Housing for the two-way plug on a mower clutch's lead. Swapped wires would weaken the clutch, so it must fit only one way.

The mower's socket:
- T-shaped room, 15 mm deep. At the mouth the bar is 10.8 by 6.3 mm, the stem 7.3 mm wide, and the whole 17.3 mm high. It narrows by 0.3 mm towards the bottom.
- Two blades, 6.3 by 0.8 mm, standing 9 mm up from the bottom: one flat in the bar's middle, one upright in the stem, 8.6 mm from the first.
- A springy tab on the bar's outer face with a window 4.5 mm wide, from 15.3 to 20.8 mm above the bottom.

The terminals are bought crimp receptacles, 7.5 by 3 mm and 19 mm long, each with a 2 mm wide locking lance. They are pushed in from behind on 2.6 mm wires.

Vibration, damp, engine heat. 20,000 a year.

The T of the socket is the key, so the housing follows it: a bar 10.5 by 6 mm and a stem 7 mm wide, 17 mm high in all. With the draft, that leaves about 0.2 mm a side in the socket. I mould it in PA6, which is tough enough for snapping in and out.

It is 26 mm long, so 11 mm stays outside the socket as a grip. A ramp on the bar's flat face, 3 mm wide and 0.9 mm high, lifts the tab and drops into its window. Its steep back is 20.5 mm from the front, 0.3 mm short of the window's end.

Two rooms, 7.8 by 3.2 mm, take the terminals from behind, up to a 1.5 mm front wall. Channels from the front end in shoulders 9 mm back, where the lances lock. The front edge is chamfered, and the blade slots have 0.4 mm funnels.

The mould parts at the ramp's back, and the draft runs both ways from there. The cavity's pins meet the core's to form the lance shoulders, so no slide is needed.

The part in FreeCAD (millimetres):

```python
"""Plug housing."""

from math import radians, sqrt, tan
import FreeCAD as App
import Part
from FreeCAD import Vector

DRAFT = 0.6  # degrees, on mouldings
BAR_W, BAR_T, STEM_W, TEE_H = 10.5, 6, 7, 17
PLUG_L, RAMP_Z, RAMP_L, RAMP_W, RAMP_H = 26, 5.5, 3, 3, 0.9
LEAD_IN = 0.5
SLOT_LEAD_IN = 0.4
ROOM_W, ROOM_T, FRONT_WALL, LANCE_W, LANCE_SHOULDER = 7.8, 3.2, 1.5, 2, 9
BLADE_W = 6.3
BLADE_T = 0.8
WAYS = [
    App.Placement(Vector(0, BAR_T / 2, 0), App.Rotation()),
    App.Placement(Vector(0, TEE_H - 5.4, 0), App.Rotation(Vector(0, 0, 1), 90)),
]
LEAN = tan(radians(DRAFT))


def outline(corners, z):
    """A wire at height z through square corners (x, y, radius), rounded at each."""
    points = [Vector(x, y, z) for x, y, radius in corners]
    arcs = []
    for i, point in enumerate(points):
        radius = corners[i][2]
        back = (points[i - 1] - point).normalize() * radius
        ahead = (points[(i + 1) % len(points)] - point).normalize() * radius
        middle = point + (back + ahead) * (1 - 1 / sqrt(2))
        arcs.append((point + back, middle, point + ahead))
    edges = []
    for i, (start, middle, end) in enumerate(arcs):
        edges.append(Part.LineSegment(arcs[i - 1][2], start).toShape())
        edges.append(Part.Arc(start, middle, end).toShape())
    return Part.Wire(edges)


def tee(z, inset):
    """The connector's section: a bar on y = 0 and a stem above it, with its walls moved in by inset."""
    bar, stem = BAR_W / 2 - inset, STEM_W / 2 - inset
    half = [
        (bar, inset, 0.8 - inset),
        (bar, BAR_T - inset, 0.8 - inset),
        (stem, BAR_T - inset, 0.5 + inset),
        (stem, TEE_H - inset, 1.5 - inset),
    ]
    return outline(half + [(-x, y, radius) for x, y, radius in half[::-1]], z)


def rectangle(width, thickness, y, z):
    """A rectangular wire centred on (0, y, z)."""
    w, t = width / 2, thickness / 2
    corners = [(-w, y - t), (w, y - t), (w, y + t), (-w, y + t), (-w, y - t)]
    return Part.makePolygon([Vector(cx, cy, z) for cx, cy in corners])


def tapered_box(width, thickness, z, height, lean, y=0):
    """A box that starts at z and narrows by lean on each side per mm of height."""
    narrowing = 2 * abs(height) * lean
    start = rectangle(width, thickness, y, z)
    end = rectangle(width - narrowing, thickness - narrowing, y, z + height)
    return Part.makeLoft([start, end], True, True)


def at_ways(shape):
    """Copies of shape, one for each terminal."""
    return [shape.transformed(way.toMatrix(), True) for way in WAYS]


def terminal_rooms(length):
    """The rooms for two terminals, open at the housing's back, z = 0."""
    depth = length - FRONT_WALL
    flare = 2 * depth * LEAN
    return at_ways(tapered_box(ROOM_W + flare, ROOM_T + flare, 0, depth, LEAN))


def blade_slots(length):
    """Slots for the blades in the front wall, and channels that end in a shoulder for each terminal's lance."""
    channel_t = ROOM_T / 2 + 0.7
    channel = tapered_box(LANCE_W + 0.6, channel_t, length, -LANCE_SHOULDER, LEAN, channel_t / 2)
    slot_w, slot_t = BLADE_W + 0.4, BLADE_T + 0.4
    slot = Part.makeBox(
        slot_w, slot_t, FRONT_WALL, Vector(-slot_w / 2, -slot_t / 2, length - FRONT_WALL)
    )
    return at_ways(channel) + at_ways(slot)


# widest at RAMP_Z, with a chamfer at the front
plug = Part.makeLoft(
    [
        tee(0, RAMP_Z * LEAN),
        tee(RAMP_Z, 0),
        tee(PLUG_L - LEAD_IN, (PLUG_L - LEAD_IN - RAMP_Z) * LEAN),
        tee(PLUG_L, (PLUG_L - RAMP_Z) * LEAN + LEAD_IN),
    ],
    True,
    True,
)

# funnels for the blades
funnels = at_ways(
    tapered_box(
        BLADE_W + 0.4 + 2 * SLOT_LEAD_IN,
        BLADE_T + 0.4 + 2 * SLOT_LEAD_IN,
        PLUG_L,
        -SLOT_LEAD_IN,
        1,
    )
)

# the ramp that catches in the socket's latch
profile = [
    (0.5, RAMP_Z),
    (0.5, RAMP_Z + RAMP_L),
    (-RAMP_H, RAMP_Z + 0.5),
    (-RAMP_H, RAMP_Z),
    (0.5, RAMP_Z),
]
ramp = Part.Face(Part.makePolygon([Vector(-RAMP_W / 2, y, z) for y, z in profile])).extrude(
    Vector(RAMP_W, 0, 0)
)

result = plug.cut(funnels).fuse(ramp).cut(terminal_rooms(PLUG_L)).cut(blade_slots(PLUG_L))
result = result.removeSplitter()
Part.show(result)
```
